All cables and one oil hose of a floor-mounted robot enter through a hatch in the rear of its cast base. This part closes the hatch and carries the connectors. Positions are from the hatch's middle, seen from outside.

- Hatch: 310 mm wide, 250 mm high, in a nearly upright flat face.
- Six M6 threads in that face: at 170 mm left and right, each at heights -146, 0 and +146 mm.
- Two upright power connectors, size 24 B: cut-out 36 x 112 mm each, four M4 screws at 32 x 130 mm.
- One data connector with an M20 body and a nut behind.
- One M6 earth screw, and one oil coupling M18 x 1.5.
- Plugs are pulled by hand, and the hose is connected at oil changes.
- The space behind is open to the air, so no seal is asked for.

This is a flat cover with holes, so it is laser-cut from S355 sheet, with the threads tapped afterwards. It measures 364 x 316 mm and overlaps the hatch by 27 mm at the sides and 33 mm above and below, which takes in the six screws.

Thickness is 6 mm, so that everything except the data connector can be threaded straight into the plate. The earth screw gets one full diameter of thread, and the coupling four turns. Much thinner sheet would need nuts behind, where hands don't reach once the plate is on.

The two power connectors stand side by side in the upper half, 90 mm apart. The oil coupling is at the bottom, 105 mm below the middle, so a drip at an oil change falls clear of the sockets. The data connector and the earth screw stand at the lower left and lower right. All bodies pass inside the hatch's opening.

The model, in CadQuery:

```python
"""Connector plate."""

import cadquery as cq

CLEARANCE = {3: 3.4, 4: 4.5, 5: 5.5, 6: 6.6, 8: 9, 10: 11, 12: 13.5, 16: 17.5, 20: 22, 24: 26}
PLATE_W, PLATE_H, PLATE_T = 364, 316, 6
POWER_SOCKETS = [(s * 45, 55) for s in (1, -1)]
POWER_CUT_OUT = (36, 112)
POWER_SCREWS = (32, 130)
DATA_SOCKET, DATA_THREAD, EARTH_BOLT, HOSE_COUPLING = (-80, -70), 20, (80, -100), (0, -105)
NIPPLE_M = 18
QUARTERS = [(1, 1), (-1, 1), (-1, -1), (1, -1)]


def corners(x, y):
    return [(sx * x, sy * y) for sx, sy in QUARTERS]


PLATE_SCREWS = [(sx * (PLATE_W / 2 - 12), y * (PLATE_H / 2 - 12)) for sx in (1, -1) for y in (-1, 0, 1)]
POWER_THREADS = [(u + x, w + y) for u, w in POWER_SOCKETS for x, y in corners(POWER_SCREWS[0] / 2, POWER_SCREWS[1] / 2)]

cut_outs = (
    cq.Workplane("XY")
    .pushPoints(POWER_SOCKETS)
    .rect(*POWER_CUT_OUT)
    .extrude(PLATE_T)
    .edges("|Z")
    .fillet(3)
)

plate = (
    cq.Workplane("XY")
    .box(PLATE_W, PLATE_H, PLATE_T, centered=(True, True, False))
    .edges("|Z")
    .fillet(14)
    .cut(cut_outs)
    .faces(">Z")
    .workplane(origin=(0, 0, PLATE_T))
    .pushPoints(PLATE_SCREWS)
    .hole(CLEARANCE[6])
    .pushPoints([DATA_SOCKET])
    .hole(DATA_THREAD + 0.4)
    # connector threads
    .pushPoints(POWER_THREADS)
    .hole(4)
    # earth thread
    .pushPoints([EARTH_BOLT])
    .hole(6)
    # coupling thread
    .pushPoints([HOSE_COUPLING])
    .hole(NIPPLE_M)
)

result = plate
```
